- Pins the eye of a gas spring into a plastic fork; a roof window has four such joints, so 80,000 a year.
- Datum: outer face of the fork's first cheek, pin axis along z.
- Fork: two 3 mm cheeks with a 7 mm gap, outer faces at z 0 and 13, holes 6.3 mm.
- Eye: 6 mm thick, hole 6.1 mm. It swings up to 95 degrees on the pin each time the window opens.
- Load: 30 N in use, about 90 N when someone pushes the window against the spring's end stop.
- Room: 7 mm beyond the second cheek, 8 mm round the axis. It goes in from one side and must come out again for a new spring.
- Damp air, no upkeep.

The eye's hole sets the diameter at 6 mm. Strength does not: 90 N in double shear is 90 / (2 x 28.3) = 1.6 MPa. Damp air without upkeep asks for stainless steel, and I take 304.

For 80,000 a year the pin is cold headed from wire and its groove rolled, with no turning. The head is 10 mm across and 2.5 mm high, easily upset from 6 mm wire, with a rounded rim.

Under the head the pin is 16.6 mm long. A groove 5 mm across starts at 13.4 mm and takes a standard E-clip, which comes off again when the spring is changed. That leaves 0.4 mm of end play over the 13 mm fork, so the clip never squeezes the cheeks. The end stands 3.6 mm past the fork at most, within the 7 mm. Its tip is chamfered 0.5 mm to find the three holes.

The model, in CadQuery:

```python
"""Strut pin."""

import cadquery as cq

PIN_D = 6
PIN_SHOULDER = 2
PIN_HEAD_H = 2.5
PIN_END = 2.5
ECLIP_GROOVE = 5
ECLIP_T = 0.7
END_PLAY = 0.2
CHEEK = 3
CAP_H = 4.6
CAP_DEPTH = 3.2
EYE_T = 6
FORK_GAP = EYE_T + 1
FORK_GRIP = FORK_GAP + 2 * CHEEK
d = PIN_D
grip = FORK_GRIP + END_PLAY
grooved = True

length = grip + END_PLAY + (ECLIP_T + PIN_END if grooved else CAP_DEPTH)
head = (
    cq.Workplane("XY")
    .circle(d / 2 + PIN_SHOULDER)
    .extrude(-(PIN_HEAD_H if grooved else CAP_H))
    .faces("<Z")
    .edges()
    .fillet(1.5)
)
shank = cq.Workplane("XY").circle(d / 2).extrude(length).faces(">Z").edges().chamfer(0.5)
part = head.union(shank)
if grooved:
    groove = (
        cq.Workplane("XY")
        .workplane(offset=grip + END_PLAY)
        .circle(d)
        .circle(ECLIP_GROOVE / 2)
        .extrude(ECLIP_T + 0.05)
    )
    part = part.cut(groove)

result = part
```
